The dungarees of a robot pet need a strap on the left shoulder, from the bib on the back forward and down the flank.

Positions are x in mm, rearward along the body's axis, and degrees round it from the spine toward the left.
- The bib's slanted edge runs from (54, 21°) to (61, 36°). The strap should look like its continuation.
- Both lie on a shirt whose outer surface has a radius of 42.5 mm. The shirt's front edge runs from (44, 25°) to (39, 50°), and must stay visible as a border.
- The strap is sewn to the shirt and carries two rows of topstitching.
- Children tug at it, and it gets washed.

The outfit is made 10,000 times a year.

The strap is decoration on top of the shirt, so the shirt carries the load and the strap needs no buckle or free end. It is cut from 1 mm denim fabric on a steel-rule die, then pressed to the body's curve and sewn down. The two rows of topstitching alone don't stand washing and tugging: the outline has no allowance to turn under, so the raw denim frays back to the stitches, and two rows along the strap leave both its ends loose between them. So a close zigzag stitch runs over all its cut edges and into the shirt, 2 mm wide along the sides and the lower end, with only 0.5 mm of that on the shirt, and 3 mm wide across the butt with the bib, where it catches both pieces. Its thread is denim blue, so that the strap still looks like the bib's continuation. The model below shows the cloth without its thread.

Its upper end takes over the bib's slanted edge exactly, about 13 mm long. The two pieces butt there without a thick double layer. From there it bends forward and down the flank, and narrows to 8 mm at 50°, between x = 41 and 49. That leaves room for two rows of stitches.

From 30° to 50° the front edge keeps about 2 mm behind the shirt's edge, so an even border of the shirt shows there, about 1.5 mm wide beside the zigzag. All sides are straight cuts between six corners, which keeps the die simple.

CAD program (CadQuery, mm):

```python
"""Shoulder strap left."""

import math
import cadquery as cq


def sin(angle): return math.sin(math.radians(angle))


def cos(angle): return math.cos(math.radians(angle))


BODY_R = 35
FOAM_T = 5
FUR_R = BODY_R + FOAM_T + 0.5  # where the outfit presses the pile flat
CLOTH_T = 1
BIB_R, BIB_TOP = (FUR_R + layer * CLOTH_T for layer in (2, 3))
SHOULDER = [(54, 21), (45, 30), (41, 50), (49, 50), (56, 39), (61, 36)]  # cut edges without a hem, sewn over with a close zigzag


def laid(x, angle, radius): return cq.Vector(x, -radius * sin(angle), radius * cos(angle))


def cut_edge(start, end):
    """A radial wall through the cloth, along one straight edge of the flat pattern."""
    (x0, angle0), (x1, angle1) = start, end
    low, high = BIB_R - CLOTH_T, BIB_TOP + CLOTH_T
    if angle0 == angle1:
        corners = [laid(x0, angle0, low), laid(x1, angle1, low), laid(x1, angle1, high), laid(x0, angle0, high)]
        return cq.Face.makeFromWires(cq.Wire.makePolygon(corners, close=True))
    steps = [k / 20 for k in range(21)]
    return cq.Face.makeRuledSurface(*[
        cq.Edge.makeSpline([laid(x0 + (x1 - x0) * t, angle0 + (angle1 - angle0) * t, radius) for t in steps])
        for radius in (low, high)
    ])


# a quarter of a drum of cloth, from the top round to -y
drum = (
    cq.Workplane("XZ")
    .moveTo(50, (BIB_R + BIB_TOP) / 2)
    .rect(40, CLOTH_T)
    .revolve(90, (0, 0, 0), (1, 0, 0))
)
rim = [cut_edge(start, end) for start, end in zip(SHOULDER, SHOULDER[1:] + SHOULDER[:1])]
piece = min(drum.val().split(*rim).Solids(), key=lambda solid: solid.Volume())

result = cq.Workplane(obj=piece)
```
